This part holds a flat mica heating pad against the outside of a vacuum oven's wall, so that the heat goes into the wall.

- The pad is 320 × 100 mm and 2 mm thick. Positions are from its centre, x along its length.
- Four M4 studs stand on the centreline at x = ±40 and ±120 mm, with 12 mm spring washers under their nuts.
- At the end x = -160 mm a ceramic terminal cap, 18 mm wide, lies on the centreline and reaches 28 mm in from the end.
- Live tags lie under the pad's thin cover, up to 11 mm from that end and across most of the width. This part is earthed and must not lie over them.
- Stiffeners on the wall stand as near as 4 mm to the pad's long edges.
- Small stainless wire clips are spot welded to the outer face of some.
- The wall reaches 250 °C and the part may run hotter.
- We build 800 ovens a year with five each, so 4,000.

The plate must press a 100 mm wide pad from one row of studs, in heat, without coming near the live end. It is 0.8 mm stainless 304, which needs no coating at these temperatures and takes the spot-welded clips.

Each long edge has a lip 8 mm high, which keeps it from waving between studs 80 mm apart. The lips turn away from the pad, so no sheet edge digs into the mica, and the width stays at 100 mm, inside the stiffeners.

The plate is 305 mm long. It stops 15 mm short of the pad's terminal end, 4 mm beyond the tags. A notch 20 mm wide runs on to 30 mm from that end and clears the ceramic cap by 1 mm at each side and 2 mm behind.

The stud holes are 5 mm. If the plate runs 200 K hotter than the wall, its outer holes shift 120 × 17×10⁻⁶ × 200 = 0.4 mm, within the 0.5 mm of clearance.

CAD program (FreeCAD, mm):

```python
"""Short clamp plate."""

import FreeCAD as App
import Part
from FreeCAD import Vector

STUD_HOLE = 5
PAD_W = 100
SHORT_PAD = 320
PAD_STUDS = 4
CAP_L = 28
CAP_W = 18
CAP_HOOD = 15
PLATE_T, PLATE_LIP, PLATE_SHORT = 0.8, 8, CAP_L + 2


def channel(length, width, height, r, corner):
    """A box along x with its two lower long edges rounded."""
    box = Part.makeBox(length, width, height, corner)
    edges = [e for e in box.Edges
             if e.BoundBox.XLength > length / 2 and e.CenterOfMass.z < corner.z + height / 2]
    return box.makeFillet(r, edges)


def plate_studs(length):
    return [((k + 0.5) * length / PAD_STUDS - length / 2, 0) for k in range(PAD_STUDS)]


length = SHORT_PAD
start = CAP_HOOD - length / 2

# U-shaped sheet, with bends of inside radius PLATE_T
outside = channel(length - CAP_HOOD, PAD_W, PLATE_LIP, 2 * PLATE_T,
                  Vector(start, -PAD_W / 2, 0))
inside = channel(length - CAP_HOOD + 2, PAD_W - 2 * PLATE_T, 2 * PLATE_LIP, PLATE_T,
                 Vector(start - 1, PLATE_T - PAD_W / 2, PLATE_T))
plate = outside.cut(inside)

# Notch for the cap
notch = Part.makeBox(2 * PLATE_SHORT, CAP_W + 2, 3 * PLATE_T,
                     Vector(-length / 2 - PLATE_SHORT, -(CAP_W + 2) / 2, -PLATE_T))
notch = notch.makeFillet(2, [e for e in notch.Edges if e.BoundBox.ZLength > PLATE_T])

# Stud holes
holes = [Part.makeCylinder(STUD_HOLE / 2, 3 * PLATE_T, Vector(x, y, -PLATE_T))
         for x, y in plate_studs(length)]

result = plate.cut([notch] + holes).removeSplitter()
Part.show(result)
```
